This piece closes the tail of a small quadcopter: it shields a circuit board, ties the rear ends of two rotor guards together, and offers a raked seat for a T-shaped aerial. A thin sensor lead must also pass in from above and behind.

Take x from the centreline, y from the craft's centre toward the tail, and z from its belly. The guards' top is at z 31, with one M2 screw from each rising 4 mm at (±4, 73). A plate 19 mm wide ends at y 56 with its top at z 50.5; two M2 screws go down through it at (±5.5, 48). The board, 19 mm wide, spans y 31.5 to 64.5 at z 35.4 to 37, with a plug at its rear edge. Blades sweep 44.5 mm about (±49, 52), below z 32. Loads are light; ten a year.

One printed piece can do all three jobs. I make it in PETG, upright, with supports under the wings and the floor.

Two 2 mm wings stand 20 mm apart, 0.5 mm clear of the board and plate on each side. They start at y 43, and the rear wall stands at y 69, which leaves 4.5 mm behind the board for the lead's bend. A 2 mm floor lies on the plate and takes the two upper screws.

The foot spans both guards and has a heat-set M2 insert over each, so its two screws also hold the guards in line. It is 15 mm wide: its front corners are 44.8 mm from the rotor axes, just outside the sweep, and the blade tips run lower still.

The aerial's block leans back at 45°. It has a keyhole for the T, two ribs that keep a cable tie in place, and a 7 mm bore that leads the sensor's wires inside.

The model, in CadQuery:

```python
"""Tail mount. Two wings round the claw board, a foot on the guards and a raked aerial holder, through which the Hall sensor's lead runs."""

import math

import cadquery as cq

M2_INSERT, M2_INSERT_L = 3, 3
LEAD_IN = 0.3
STRAP_T, BATTERY_H, PAD_T = 1, 21, 1
BOTTOM_T = 2
TOP_T = 2.5
BOTTOM_Z = STRAP_T + BATTERY_H + PAD_T
RING_Z = BOTTOM_Z + BOTTOM_T
RING_H, BODY_H = 6, 23
RING_TOP = RING_Z + RING_H
TOP_Z = RING_Z + BODY_H
BACK_Z = TOP_Z + TOP_T
TAIL_END = 56
TIE_X = 4
TIE_Y = 73
TAIL_MOUNT_W, TAIL_WALL, TAIL_FROM, TAIL_FLOOR = 24, 2, 43, 2
TAIL_AT = [(-5.5, 48), (5.5, 48)]
CREASES, CREASE_W, CREASE_DEPTH = [((52, 55), (65, 46.5)), ((63, 43.5), (71, 42.5)), ((45, 47), (48, 47))], 1.2, 0.8
CLAW_BOARD = (19, 33)
CLAW_BOARD_Y = TAIL_AT[0][1]
RIGHT = (1, 0, 0)


def block(xs, ys, zs):
    """A box between three pairs of faces."""
    middle = tuple(sum(pair) / 2 for pair in (xs, ys, zs))
    return cq.Workplane("XY", origin=middle).box(*(abs(b - a) for a, b in (xs, ys, zs)))


def rounded(width, height, r):
    """A rectangle with round corners."""
    return cq.Sketch().rect(width, height).vertices().fillet(r)


def both(width):
    return -width / 2, width / 2


inner = TAIL_MOUNT_W / 2 - TAIL_WALL
back = CLAW_BOARD_Y + CLAW_BOARD[1] / 2 + 4.5
rake = cq.Plane(origin=(0, back + 1, 45), xDir=RIGHT, normal=(0, 1, 1))
front = cq.Plane(origin=rake.toWorldCoords((0, 0, 11.5)), xDir=RIGHT, normal=-rake.yDir)

part = (
    cq.Workplane("YZ")
    .polyline([(TAIL_FROM, 35), (TIE_Y, 35), (TIE_Y, 45), (back, 47), (50, 58), (TAIL_FROM, 53)])
    .close()
    .extrude(TAIL_MOUNT_W / 2, both=True)
    .cut(block(both(2 * inner), (TAIL_FROM, back), (30, 60)))
    .union(block(both(2 * inner), (TAIL_FROM, TAIL_END), (BACK_Z, BACK_Z + TAIL_FLOOR)))
    .union(block(both(2 * TIE_X + 7), (back, TIE_Y + 3.5), (RING_TOP, 44)))
    .union(cq.Workplane(rake).placeSketch(rounded(19, 13, 3)).extrude(19))
)
for z in (2.5, 7):
    # ribs that keep a cable tie
    rib = cq.Workplane(rake).workplane(offset=z).center(0, 5).placeSketch(rounded(20.6, 6, 2)).extrude(0.8, both=True)
    part = part.union(rib)
part = part.cut(cq.Workplane(rake).workplane(offset=-8).circle(3.5).extrude(28))

# dished seat
part = part.cut(cq.Workplane(front).workplane(offset=5).placeSketch(rounded(14, 11, 4.5)).extrude(2))

# keyhole for a T aerial
part = part.cut(cq.Workplane(front).center(0, -1.5).slot2D(13, 3, 90).extrude(7))
part = part.cut(cq.Workplane(front).center(0, 3.5).slot2D(9, 3).extrude(7))

for s in (-1, 1):
    for (y0, z0), (y1, z1) in CREASES:
        crease = (
            cq.Workplane("YZ", origin=(s * TAIL_MOUNT_W / 2, (y0 + y1) / 2, (z0 + z1) / 2))
            .slot2D(math.hypot(y1 - y0, z1 - z0) + CREASE_W, CREASE_W, math.degrees(math.atan2(z1 - z0, y1 - y0)))
            .extrude(-s * CREASE_DEPTH)
        )
        part = part.cut(crease)

part = part.cut(cq.Workplane("XY", origin=(0, 0, BACK_Z)).pushPoints(TAIL_AT).circle(2.4 / 2).extrude(TAIL_FLOOR))

# Seats for heat-set inserts, with room for the melt under them.
for x in (-TIE_X, TIE_X):
    seat = cq.Workplane("XY", origin=(x, TIE_Y, RING_TOP)).circle(M2_INSERT / 2).extrude(M2_INSERT_L + 2)
    lead = cq.Solid.makeCone(M2_INSERT / 2 + LEAD_IN, M2_INSERT / 2, LEAD_IN, cq.Vector(x, TIE_Y, RING_TOP))
    part = part.cut(seat).cut(cq.Workplane(obj=lead))

result = part
```
